- A steel stem slides lengthwise to tension a robot's track. Two of these parts, 65 mm apart, guide it and keep it from turning.
- Stem: 30 mm wide and 40 high, corners rounded 3.75 mm, zinc plated.
- It runs midway between two 6 mm frame plates whose inner faces are 92 mm apart.
- Each plate has a slot at every guide, centred on the stem: 15.3 mm along the slide and 30.2 mm high.
- Worst loads on one guide: 1.5 kN sideways, 1.1 kN up or down.
- Movement is slow, a few centimetres, in slush and salt without grease.
- The plates go on from either side, with no room for screws.
- 800 a year.

The part needs a dry bearing surface that cannot rust to the stem, so I choose acetal. The stem's rounded corners do not bear, only its flats. Sideways, 1.5 kN on a flat 32.5 high and 15 thick is 3.1 MPa; vertically, 1.1 kN on 22.5 x 15 is 3.3 MPa. Both are low for slow sliding.

The frame plates hold it without fasteners. A tenon on each side, 30 high, enters the plate's slot and stops half a millimetre short of the outer face. The body between the plates is 64 high, so its shoulders bear on them and take the sideways load.

The window is 0.5 mm larger than the stem each way, with the same corner radius. It slides freely but cannot turn.

The outline and the window are milled from plate; a laser would taper and scorch acetal this thick, and set formaldehyde free. A cutter working from the face leaves a radius at the tenons' roots, which would hold the shoulders off the plates, so those four corners are milled square from the ends. Plate thickness varies too much for the slots, so it is then faced to 15 mm.

The part in build123d (millimetres):

```python
"""Stem guide. Stands across the frame, with a tenon in each plate."""

from build123d import *

FRAME_U, FRAME_T = 46, 6
FRAME_OUT = FRAME_U + FRAME_T
STEM = (30, 40, 2.5)
SLIDE_T = 15
SLIDE_H = 64
SLIDE_PLAY = 0.5
TENON = 30

w, h, wall = STEM
with BuildPart() as part:
    with BuildSketch():
        RectangleRounded(2 * FRAME_U - 0.1, SLIDE_H, 6)
        Rectangle(2 * FRAME_OUT - 1, TENON)
        RectangleRounded(w + SLIDE_PLAY, h + SLIDE_PLAY, 1.5 * wall, mode=Mode.SUBTRACT)
    extrude(amount=SLIDE_T)

result = part.part
```
